Each battery pack of a walking robot straddles the 20 mm wide spine and is held at both ends by a frame, four of which are needed a year. Measured from the pack's seat (the spine's top, or for one pack spacers 6 mm above it) and the centreline, two M3 tie rods run lengthwise through the pack at 21 mm up and 46 mm to either side, and hold the frame 59 mm from the pack's middle; two M3 bolts go down into the spine 48 mm from the middle, 5 mm to either side. The pack's four cells weigh 0.56 kg, their lengths vary by 0.3 mm each way, and a protection module of 32 x 26 mm is taped to the middle of one frame at the rods' height.

The frame turns an upright clamping plane into a flat foot on the spine, so one bend does the job. It is 1.5 mm 5052 sheet, which bends tightly without cracking, cut by laser, bent at a 1.5 mm radius and painted.

The upright is 104 mm wide and 86 mm high, with a 20.6 mm notch that fits over the spine. The foot is the tongue from that notch, 17.6 mm wide, folded back under the pack. Relief slots at its roots keep the bend from tearing.

Cell scatter changes the distance between the two frames, so the bolt holes are slots, 5 x 3.4 mm, with 1 mm of room each way round an M3 bolt.

Four windows, and a slot above the module, lighten the sheet and leave 6 mm bars round the edge, a crossbar at the height of the tie rods, and a 34 mm post in the middle that backs the protection module.

CAD program (build123d, mm):

```python
"""Pack frame. x = 0 is the upright's inner face, 59 mm from the pack's middle, which lies toward -x; z = 0 is the pack's seat."""

from build123d import *

CLEAR = {3: 3.4, 4: 4.5}
SPINE = 20
SHEET, SHEET_BEND, SHEET_CORNER = 1.5, 1.5, 3
CELL_Z = (0, 42)
ROD_Y = 46
ROD_Z = sum(CELL_Z) / 2
FRAME_WIDTH, FRAME_Z, FRAME_BAR, FRAME_TAB, FRAME_BOLT_AT, FRAME_BOLT_Y = 104, (-30, 56), 6, 17, 11, 5
FRAME_NOTCH, FRAME_TAB_WIDTH, FRAME_POST = SPINE + 0.6, 17.6, 34
FRAME_HOLE, FRAME_HOLE_AT = 14, 43  # over the protector
FRAME_SLOT = 5  # takes up the pack's scatter in length


def bent_section(middle, thickness, radius):
    """The edge of a bent strip in the xz plane, from the corners of its middle line."""
    with BuildSketch(Plane.XZ) as section:
        with BuildLine():
            FilletPolyline(*middle, radius=radius + thickness / 2)
        trace(line_width=thickness)
    return section.sketch


def frame_plan():
    """The upright part of a pack frame: x across the body, y up."""
    low, high = FRAME_Z
    with BuildSketch() as plan:
        with Locations((0, low)):
            RectangleRounded(FRAME_WIDTH, high - low, SHEET_CORNER, align=(Align.CENTER, Align.MIN))
            Rectangle(FRAME_NOTCH, SHEET + SHEET_BEND - low, align=(Align.CENTER, Align.MIN), mode=Mode.SUBTRACT)
        with Locations((0, SHEET + SHEET_BEND)):
            with GridLocations((FRAME_NOTCH + FRAME_TAB_WIDTH) / 2, 0, 2, 1):
                SlotOverall(3 * SHEET, (FRAME_NOTCH - FRAME_TAB_WIDTH) / 2, rotation=90, mode=Mode.SUBTRACT)  # bend reliefs
        width = (FRAME_WIDTH - FRAME_POST) / 2 - FRAME_BAR
        for bottom, top in ((low + FRAME_BAR, ROD_Z - 5), (ROD_Z + 5, high - FRAME_BAR)):
            with Locations((0, (bottom + top) / 2)):
                with GridLocations(FRAME_POST + width, 0, 2, 1):
                    RectangleRounded(width, top - bottom, SHEET_CORNER, mode=Mode.SUBTRACT)
        with Locations((0, FRAME_HOLE_AT)):
            SlotOverall(FRAME_POST - 2 * FRAME_BAR, FRAME_HOLE, mode=Mode.SUBTRACT)
        with Locations((-ROD_Y, ROD_Z), (ROD_Y, ROD_Z)):
            Circle(CLEAR[3] / 2, mode=Mode.SUBTRACT)
    return plan.sketch


with BuildPart() as frame:
    extrude(Plane.YZ * frame_plan(), amount=SHEET)
    corners = [(-FRAME_TAB, SHEET / 2), (SHEET / 2, SHEET / 2), (SHEET / 2, FRAME_BAR)]
    extrude(bent_section(corners, SHEET, SHEET_BEND), amount=FRAME_TAB_WIDTH / 2, both=True)
    with BuildSketch():
        with Locations((-FRAME_BOLT_AT, -FRAME_BOLT_Y), (-FRAME_BOLT_AT, FRAME_BOLT_Y)):
            SlotOverall(FRAME_SLOT, CLEAR[3])
    extrude(amount=SHEET, mode=Mode.SUBTRACT)

result = frame.part
```
